Six cores pass through a robot joint and twist as it turns. At the rear they must be held still, so that no pull reaches the circuit board's plugs. The holder sits in a metal bore, Ø21 and 4 mm deep, whose rim is Ø24. Two cores are 3 mm thick, one is 1.8 and three are 1.5. They arrive with their plugs already fitted, and a technician must be able to change a single one by hand. The twist reaches a full turn either way, spread over the cores beyond the holder. There is oil mist and some motor heat. Production takes 1,000 a year.

Fitted plugs rule out threading a core through a closed hole. Each of the six holes therefore has a slit out to the rim, 0.4 times the core's thickness wide, and the core is pushed in from the side.

NBR is soft enough for that and stands oil. Compression moulding forms holes and slits together.

The holes are 0.2 mm under their cores. The body is Ø21.3 in the Ø21 bore, so pushing it home closes the slits a little and tightens the grip. A flange, Ø24 and 1 mm thick, stops it on the rim.

The cores sit 60° apart on a radius of only 3.65 mm, since a core close to the axis is bent less as the joint twists. The thick ones are not side by side, which keeps at least 1.6 mm of rubber between holes.

CAD program (build123d, mm):

```python
"""Large cable bush."""

import math
from dataclasses import dataclass
from functools import cache
from typing import NamedTuple
from build123d import *

LEAD = 0.5  # lead-in chamfer


class Bolts(NamedTuple):
    """A circle of screws."""

    count: int
    circle: float
    d: float
    length: float
    start: float = 0

    @property
    def spots(self):
        return [polar(self.circle / 2, self.start + 360 * k / self.count) for k in range(self.count)]


class Ball(NamedTuple):
    """A thin sealed ball bearing."""

    name: str
    bore: float
    outside: float
    width: float
    grams: float


def polar(r, angle):
    return r * math.cos(math.radians(angle)), r * math.sin(math.radians(angle))


B6705 = Ball("6705", 25, 32, 4, 7)
B6707, B6710 = Ball("6707", 35, 44, 5, 15), Ball("6710", 50, 62, 6, 34)
SEAM_GAP = 1
DOWEL_REACH = 4  # into the piece that it clocks
LAND = 2.5  # from a port's end to its band
GROOVE_DEPTH = 1
PILOT = 2.5
CUP_RECESS = 1
PLATE_THICKNESS = 7
PLATE_BOSS = 1.5  # toward the rotor, round the rear bearing
RING_GAP = 0.4  # between brake, motor encoder ring and output encoder ring
RING_HUB = 3.5  # takes a set screw
RING_TRACK = 1.2
ENCODER_GAP = 0.8
READER_STEP = 6, 3.8  # in the cap: width and height
CAP_PILOT = 1.5
CAP_WEB = 2.5
BOARD_THICKNESS = 1.6
BOARD_LIFT = 3.8
BUSH_LENGTH, BUSH_FLANGE, BUSH_RIM = 4, 1, 1.5
BUSH_PRESS, BUSH_GRIP = 0.3, 0.2  # on the diameters of the bore and of each core
BUSH_SLIT = 0.4  # in diameters of its core


@dataclass(frozen=True)
class Size:
    name: str
    radius: float
    wall: float
    spigot: float  # also the output bearing's outside
    spigot_length: float
    band: float
    seam: Bolts  # radial
    key: float  # length of the seam's dowel
    rim: float
    web: float
    hub: float
    spoke: float
    window_corner: float
    pocket: tuple  # for the gauges in each spoke: diameter, and thickness of its floor
    pilot: float
    hub_bolts: Bolts
    bearing_width: float
    raceway: float
    bearing_bolts: Bolts
    flange: float
    collar: float
    gear: int
    ratio: int
    gear_pitch: float
    gear_ring: float
    gear_width: float
    gear_bolts: Bolts
    cup_length: float
    cup_boss: float
    boss_thickness: float
    cup_bolts: Bolts
    cup_pins: Bolts
    cam_bolts: Bolts
    cam_web: float
    carrier: float
    carrier_wall: float
    stator: float
    stator_bore: float
    stack: float
    end_turn: float
    rotor_bore: float
    press: float  # onto the ground seats in the rotor and in the torque sensor
    flats: float  # in the brake disc's hub
    front: Ball
    rear: Ball
    tail: Ball  # carries the hollow shaft beside the encoder
    tube: float
    tube_bore: float
    ring_flat: float  # from the axis, on the hollow shaft; it leaves a shoulder of 0.6 or more
    cable_bore: float  # diameter of the metal bore that takes the bush
    shaft_bore: float
    lip_seal: tuple
    plate_bolts: Bolts
    brake: float
    brake_length: float
    post_radius: float
    leg: float
    cap_screw: float
    board: float
    board_edge: float  # toward the port
    wire: float
    lead: float
    leads: int  # of the motor
    lead_radius: float
    ratings: dict

    def __hash__(self):
        return hash(self.name)

    cup_start = property(lambda j: j.bearing_width - CUP_RECESS)
    cup_end = property(lambda j: j.cup_start + j.cup_length)
    ring_start = property(lambda j: j.cup_end - j.gear_width)
    shaft_start = property(lambda j: j.cup_end - 1)
    stack_start = property(lambda j: j.cup_end + j.carrier_wall + 1 + j.end_turn)
    plate_start = property(lambda j: j.stack_start + j.stack + j.end_turn + 1)
    plate_end = property(lambda j: j.plate_start + PLATE_THICKNESS)
    brake_end = property(lambda j: j.plate_end + j.brake_length)
    bearing_start = property(lambda j: j.plate_start - PLATE_BOSS)
    cap_start = property(lambda j: j.plate_end - CAP_PILOT)
    motor_ring_start = property(lambda j: j.brake_end + RING_GAP)
    shaft_end = property(lambda j: j.motor_ring_start + RING_HUB)
    output_ring_start = property(lambda j: j.shaft_end + RING_GAP)
    reader_start = property(lambda j: j.output_ring_start + RING_TRACK + ENCODER_GAP)
    reader_end = property(lambda j: j.reader_start + BOARD_THICKNESS)
    web_start = property(lambda j: j.reader_end + READER_STEP[1])
    web_end = property(lambda j: j.web_start + CAP_WEB)
    board_start = property(lambda j: j.web_end + BOARD_LIFT)
    bush_start = property(lambda j: j.web_start + j.tail.width + 0.5 + BUSH_LENGTH)
    seat_depth = property(lambda j: j.bearing_width + j.flange)
    register = property(lambda j: j.raceway + 7)
    collar_bore = property(lambda j: j.carrier + 2)
    groove_radius = property(lambda j: j.radius - GROOVE_DEPTH)
    seam_depth = property(lambda j: LAND + j.band / 2)
    brake_bolts = property(lambda j: Bolts(3, j.brake - 8, 3, 10))
    board_end = property(lambda j: j.board_start + BOARD_THICKNESS)
    lead_hole = property(lambda j: round(j.lead + 1, 1))
    cup_screw_seat = property(lambda j: PILOT + 0.5 + j.cup_bolts.d)  # its head stays clear of the torque sensor
    clamp = property(lambda j: j.cup_screw_seat + j.cup_bolts.length - j.cup_start - j.boss_thickness)
    dowel = property(lambda j: j.seam.d)
    hub_dowel_length = property(lambda j: j.web + SEAM_GAP + DOWEL_REACH)
    case_dowel_length = property(lambda j: 2 * j.dowel + 6)
    gear_dowel_length = property(lambda j: 4 * j.gear_bolts.d + 4)
    window = property(lambda j: j.spigot / 2 - j.rim - 0.5)  # outer radius of the torque sensor's windows
    cap_bore = property(lambda j: j.brake + 1)
    cap = property(lambda j: 2 * j.post_radius + 8)


LARGE = Size(
    "Large", radius=80, wall=8, spigot=148, spigot_length=16, band=13, seam=Bolts(12, 0, 5, 12, 15), key=8,
    rim=8, web=15, hub=96, spoke=18, window_corner=4.5, pocket=(9, 2), pilot=60, hub_bolts=Bolts(12, 80, 6, 25, 15),
    bearing_width=20, raceway=110, bearing_bolts=Bolts(12, 136, 5, 30, 15), flange=5, collar=12,
    gear=32, ratio=120, gear_pitch=81, gear_ring=110, gear_width=14, gear_bolts=Bolts(16, 100, 5, 30),
    cup_length=30, cup_boss=54, boss_thickness=4, cup_bolts=Bolts(8, 40, 8, 20), cup_pins=Bolts(2, 46, 4, 16, 22.5), cam_bolts=Bolts(6, 41, 4, 12), cam_web=6,
    carrier=120, carrier_wall=9, stator=108, stator_bore=68, stack=25, end_turn=5, rotor_bore=44, press=0.06, flats=32, front=B6710, rear=B6707, tail=B6705,
    tube=25, tube_bore=21, ring_flat=11.7, cable_bore=21, shaft_bore=27, lip_seal=(32, 4), plate_bolts=Bolts(6, 114, 3, 10, 30),
    brake=76, brake_length=16, post_radius=42.5, leg=24, cap_screw=35, board=92, board_edge=42, wire=3, lead=2, leads=6, lead_radius=42.5,
    ratings=dict(rated=281, peak=459, speed=150, motor=3.9, brake=4.5,
                 grams=dict(outer=1000, inner=1020, ring=410, cup=138, cam=340, stator=880, rotor=300, brake=420, disc=45)))
PAIR = 1.8
SIGNAL_CABLE = 1.5


def chamfered(corners):
    """The points of an outline whose corners (r, z, c) are cut off by c."""
    points = []
    for k, (r, z, *cut) in enumerate(corners):
        for other in (corners[k - 1], corners[(k + 1) % len(corners)]) if cut else ():
            share = cut[0] / math.dist((r, z), other[:2])
            points.append((r + (other[0] - r) * share, z + (other[1] - z) * share))
        points += [] if cut else [(r, z)]
    return points


def half_section(corners, plane=Plane.XZ):
    """The sketch that is revolved about z."""
    with BuildSketch(plane) as sketch:
        with BuildLine():
            Polyline(chamfered(corners), close=True)
        make_face()
    return sketch.sketch


LANES = {"gauges": 0, "plus": 60, "control": 120, "bus": 180, "enable": 240, "minus": 300}


def lane(j, core):
    """Where a core's hole lies in the bush."""
    return polar(0.75 * j.wire + 1.4, LANES[core])


def core_size(j, core):
    return {"plus": j.wire, "minus": j.wire, "bus": PAIR}.get(core, SIGNAL_CABLE)


@cache
def make_cable_bush(j):  # grips the cores in the metal bore, and nowhere else in the joint; each is pressed in from the side through its slit, with its plugs on
    r = (j.cable_bore + BUSH_PRESS) / 2
    with BuildPart() as bush:
        revolve(half_section([(0, -BUSH_LENGTH), (r, -BUSH_LENGTH, LEAD), (r, 0), (j.cable_bore / 2 + BUSH_RIM, 0), (j.cable_bore / 2 + BUSH_RIM, BUSH_FLANGE), (0, BUSH_FLANGE)]), Axis.Z)
        with BuildSketch(Plane.XY.offset(-BUSH_LENGTH)):
            for core, angle in LANES.items():
                with Locations(lane(j, core)):
                    Circle((core_size(j, core) - BUSH_GRIP) / 2)
                    Rectangle(j.cable_bore, round(BUSH_SLIT * core_size(j, core), 1), rotation=angle, align=(Align.MIN, Align.CENTER))
        extrude(amount=BUSH_LENGTH + BUSH_FLANGE, mode=Mode.SUBTRACT)
    return bush.part


result = make_cable_bush(LARGE)
```
